On the end of an HO gondola kit sits the handbrake wheel, a fixed ornament that should look like the prototype's 22 in wheel with eight openings, at 1:87.1. It sits against a flat round face 2.4 mm in diameter on the polystyrene body, with a blind hole 1.1 mm in diameter and 1.6 mm deep at its centre, and it gets knocked by fingers whenever the car is picked up. The buyer fits it with nothing but plastic cement, it must match the body's colour, and we need 20,000 a year.

Plastic cement welds polystyrene to polystyrene, so the wheel is high-impact polystyrene in the body's colour. At scale 22 in is 6.4 mm; I make it 6.5.

A 1.0 × 1.5 mm stem enters the hole with 0.05 mm a side for cement and 0.1 mm left at the bottom, so the wheel's back seats on the face and is cemented there too.

The disc is 1 mm thick, with a dished centre and a small nut. Eight windows go straight through along the mould's pull, so two plates are enough, parted at the back of the rim. They leave a rim and spokes about 0.45 mm wide at the narrowest. The window corners are rounded by 0.35 mm, which widens the spokes where they join the rim: the plastic enters at the rim and has to flow through them.

The part in CadQuery (millimetres):

```python
"""Brake wheel."""

import math

import cadquery as cq

HANDWHEEL_D = 6.5
HANDWHEEL_T = 1
WINDOWS = 8
STEM_D = 1
STEM_L = 1.5

r, dish, crest = HANDWHEEL_D / 2, HANDWHEEL_T - 0.15, HANDWHEEL_T + 0.2

# the dish is an arc that leaves the nut level and rises to the crest
run, rise = 1.3 - 0.3, crest - dish
dish_r = (run**2 + rise**2) / (2 * rise)
half = math.atan2(rise, run)
dish_mid = (0.3 + dish_r * math.sin(half), dish + dish_r * (1 - math.cos(half)))

# rim, dished centre, nut and stem
wheel = (
    cq.Workplane("XZ")
    .moveTo(0.3, dish)
    .lineTo(0.25, crest)
    .lineTo(0, crest)
    .lineTo(0, -STEM_L)
    .lineTo(STEM_D / 2, -STEM_L)
    .lineTo(STEM_D / 2, 0)
    .lineTo(r, 0)
    .lineTo(r, HANDWHEEL_T - 0.1)
    .lineTo(r - 0.1, HANDWHEEL_T)
    .lineTo(1.6, HANDWHEEL_T)
    .lineTo(1.3, crest)
    .threePointArc(dish_mid, (0.3, dish))
    .close()
    .revolve(360, (0, 0, 0), (0, 1, 0))
)

window = (
    cq.Workplane("XY")
    .polyline([(1.8, -0.5), (2.65, -0.8), (2.8, 0), (2.65, 0.8), (1.8, 0.5)])
    .close()
    .extrude(HANDWHEEL_T)
    .edges("|Z")
    .fillet(0.35)
)
for i in range(WINDOWS):
    wheel = wheel.cut(window.rotate((0, 0, 0), (0, 0, 1), i * 360 / WINDOWS))

result = wheel
```
